Design the sliding bearing between a sprung wheel carrier and its upright post; each carrier has two. The datum is the underside of the carrier plate.

1. The plate is 12 mm thick with a 25 mm reamed hole. The post is 19.9 mm in diameter.
2. A collar on the post, 34 mm across, has its top 11 mm below the datum at ride height. A 0.8 mm fillet joins it to the post. The carrier may drop 8 mm before it stops there.
3. A spring of 40 mm outside diameter and 6 mm wire stands 20 mm above the datum and presses with up to 1.0 kN.
4. A stop sleeve, 25 mm outside, waits 87 mm above the datum; the carrier must rise 10 mm to meet it.
5. The wheel carries 1.23 kN, 50 mm off the carrier's middle. Friction may not take more than 15% of that load.
6. Below the plate, a gear case comes within 23 mm of the post's axis.
7. Dusty site, but the bearing stands inside a closed chassis that fans supply with filtered air; 800 a year.

Friction sets the length. The wheel's offset presses the bush's ends against the post with 50/L of its load each. At a friction coefficient of 0.1, a length of 80 costs 2 x 50/80 x 0.1 = 12.5%. Half that length would cost 25%.

The bush therefore runs from 3 below the plate's underside, where it is the drop stop, to 77 above it. It is turned from phosphor bronze, with two grooves that hold grease. A chamfer of 1.2 in its mouth clears the fillet at the post's collar. It has no wipers, and relies on the closed chassis to keep grit out of the grease.

A press fit in 12 of plate is short for the tilting moment, so a flange 56 across and 8 thick lies on the plate and seats the spring. Four M5 screws from below draw it down. Their circle of 46 lets the heads pass the post's collar by 1.75 and stay clear of the neighbouring gear case, since none of them lies on the line toward it. A 0.8 fillet eases the corner between flange and sleeve.

The part in CadQuery (millimetres):

```python
"""Guide bush."""

import cadquery as cq

MODULE_T = 12
BUSH_FOOT = 3  # the bush stands out under the module plate, as the droop stop
GUIDE_D = 20
GUIDE_ROOT = 0.8
BUSH_D, BUSH_L, BUSH_TIGHT = 25, 80, 0.04  # so long that the tyre's offset costs an eighth of its load in friction
BUSH_FLANGE_D, BUSH_FLANGE_T, BUSH_CIRCLE = 56, 8, 46  # the flange is screwed onto the module plate and seats the spring; the heads pass the post's collar
GREASE_D, GREASE_W, GREASE_Z = 21.5, 3, (14, 54)  # grooves in the bush, packed with grease


def half_section(profile):
    """The outline of a turned piece, from points (diameter, z)."""
    return cq.Workplane("XZ").polyline([(d / 2, z) for d, z in profile]).close()


BUSH_END, BUSH_SHOULDER, BUSH_LEAD = BUSH_L - BUSH_FOOT, MODULE_T + BUSH_FLANGE_T, 1.2
BUSH_SPIGOT = [(BUSH_D - 1, -BUSH_FOOT), (BUSH_D + BUSH_TIGHT, 1 - BUSH_FOOT), (BUSH_D + BUSH_TIGHT, MODULE_T), (BUSH_FLANGE_D, MODULE_T)]
BUSH_SLEEVE = [(BUSH_FLANGE_D, BUSH_SHOULDER), (BUSH_D, BUSH_SHOULDER), (BUSH_D, BUSH_END - 1), (BUSH_D - 1, BUSH_END)]
BUSH_MOUTH = [(GUIDE_D + 2 * BUSH_LEAD, -BUSH_FOOT), (GUIDE_D, BUSH_LEAD - BUSH_FOOT)]


def make_guide_bush():
    part = (
        half_section([*BUSH_SPIGOT, *BUSH_SLEEVE, (GUIDE_D, BUSH_END), *BUSH_MOUTH[::-1]])
        .revolve(360, (0, 0, 0), (0, 1, 0))
        .edges("%CIRCLE")
        .filter(lambda e: abs(e.Center().z - BUSH_SHOULDER) < 0.01)
        .sort(lambda e: e.radius())[0]
        .fillet(GUIDE_ROOT)
    )
    for z in GREASE_Z:
        part = part.cut(cq.Workplane("XY", origin=(0, 0, z)).circle(GREASE_D / 2).extrude(GREASE_W))
    screws = (
        cq.Workplane("XY", origin=(0, 0, MODULE_T))
        .polarArray(BUSH_CIRCLE / 2, 45, 360, 4)
        .circle(5 / 2)
        .extrude(BUSH_FLANGE_T)
    )
    return part.cut(screws)


result = make_guide_bush()
```
